Please design the block that closes the negative end of a gel tank and carries its lid guide and contact post. It must show which pole it is.

Datum: the tank's end face, its centreline and the bench. The end face is a 4 mm floor between two 5 mm walls, 21 mm high and 110 mm wide overall; the block is bonded to it. The lid's ledges rest on the block 22 mm above the bench, over the outer 2 mm at each side.

On a line 7.5 mm out from the end face:
- At the centre, a 6 mm guide peg with an M4 stud 10 mm long. It takes 10 N sideways, 38 mm above the block.
- 40 mm to the rear, a post whose M4 stud enters 9.1 mm. Its solder tag's tail, 3 mm wide, runs rearward to 10 mm from the post, 1.5 mm down. A wire in a 1 mm sleeve goes from the tail, 9 mm behind the post, into the tank.

Buffer must not reach the tag's tail or the solder, nor leak out. 400 a year.

The block is 15 x 110 x 22 mm, milled from thick black acrylic, which cements to an acrylic tank and marks the negative pole. At 22 mm it stands 1 mm above the walls, so an overfilled tank spills over its sides and not past the post.

Both holes are blind. They are drilled 19 mm deep, leaving 3 mm below, and tapped M4 to 17.5 mm, so nothing pierces the tank. The peg's hole opens into a seat 6.1 mm across and 5 mm deep. This takes the 380 N mm from the side load, which would overload the peg's thread neck.

Behind the post, a pocket 4 mm wide and 2 mm deep takes the tag's tail. A 2 mm channel leads from it to the tank face for the sleeved wire. Both open upward, so sealing resin can be poured over the tag's tail and the solder. The two outer corners have a 7 mm radius, which a cutter reaches from outside.

The model, in FreeCAD:

```python
"""Black block. Origin on the bench and the tank's centreline, 7.5 mm out from its end face; the tank lies toward +x, its rear toward +y."""

import math

import FreeCAD as App
import Part
from FreeCAD import Vector

GEL_W = 100
WALL_H = 21
WALL = 5
TANK_W = GEL_W + 2 * WALL
BLOCK_T, BLOCK_R = 15, 7
BLOCK_H = WALL_H + 1  # an overfilled tank spills over its sides, away from the posts
POST_Y = 40
M4 = 4
M4_CORE = 3.3
TAP_DEPTH = 17.5
DRILL_DEPTH = 19
PEG_SEAT_D, PEG_SEAT = 6.1, 5  # the seat takes side loads off the peg's neck
POCKET_W, POCKET_FROM, POCKET_TO, CHANNEL = 4, 3.5, 11, 2
WIRE_Y = 9


def wire_bed(side):
    """The pocket for the tag's tail, and the channel from it to the block's inner face."""
    r = CHANNEL / 2
    x = POCKET_W / 2
    k = r * math.sqrt(0.5)

    def point(px, py):
        return Vector(-side * px, py, 0)

    def line(a, b):
        return Part.LineSegment(point(*a), point(*b)).toShape()

    def arc(a, b, c):
        return Part.Arc(point(*a), point(*b), point(*c)).toShape()

    low, high = POCKET_FROM + r, POCKET_TO - r
    # the channel's far wall meets the pocket where its corner begins
    edges = [
        line((x, high), (BLOCK_T / 2, high)),
        line((BLOCK_T / 2, high), (BLOCK_T / 2, WIRE_Y - r)),
        line((BLOCK_T / 2, WIRE_Y - r), (x, WIRE_Y - r)),
        line((x, WIRE_Y - r), (x, low)),
        arc((x, low), (x - r + k, low - k), (x - r, POCKET_FROM)),
        line((x - r, POCKET_FROM), (r - x, POCKET_FROM)),
        arc((r - x, POCKET_FROM), (r - x - k, low - k), (-x, low)),
        line((-x, low), (-x, high)),
        arc((-x, high), (r - x - k, high + k), (r - x, POCKET_TO)),
        line((r - x, POCKET_TO), (x - r, POCKET_TO)),
        arc((x - r, POCKET_TO), (x - r + k, high + k), (x, high)),
    ]
    return Part.Face(Part.Wire(edges))


def hole(block, y, radius, depth):
    return block.cut(Part.makeCylinder(radius, depth, Vector(0, y, BLOCK_H - depth)))


side = -1

block = Part.makeBox(BLOCK_T, TANK_W, BLOCK_H, Vector(-BLOCK_T / 2, -TANK_W / 2, 0))
corners = [
    e for e in block.Edges
    if abs(e.BoundBox.ZLength - BLOCK_H) < 0.01 and side * e.CenterOfMass.x > 0
]
block = block.makeFillet(BLOCK_R, corners)
for y in (0, POST_Y):
    block = hole(block, y, M4 / 2, TAP_DEPTH)
    block = hole(block, y, M4_CORE / 2, DRILL_DEPTH)
block = hole(block, 0, PEG_SEAT_D / 2, PEG_SEAT)
bed = wire_bed(side).translated(Vector(0, POST_Y, BLOCK_H))
block = block.cut(bed.extrude(Vector(0, 0, -CHANNEL)))

result = block.removeSplitter()
Part.show(result)
```
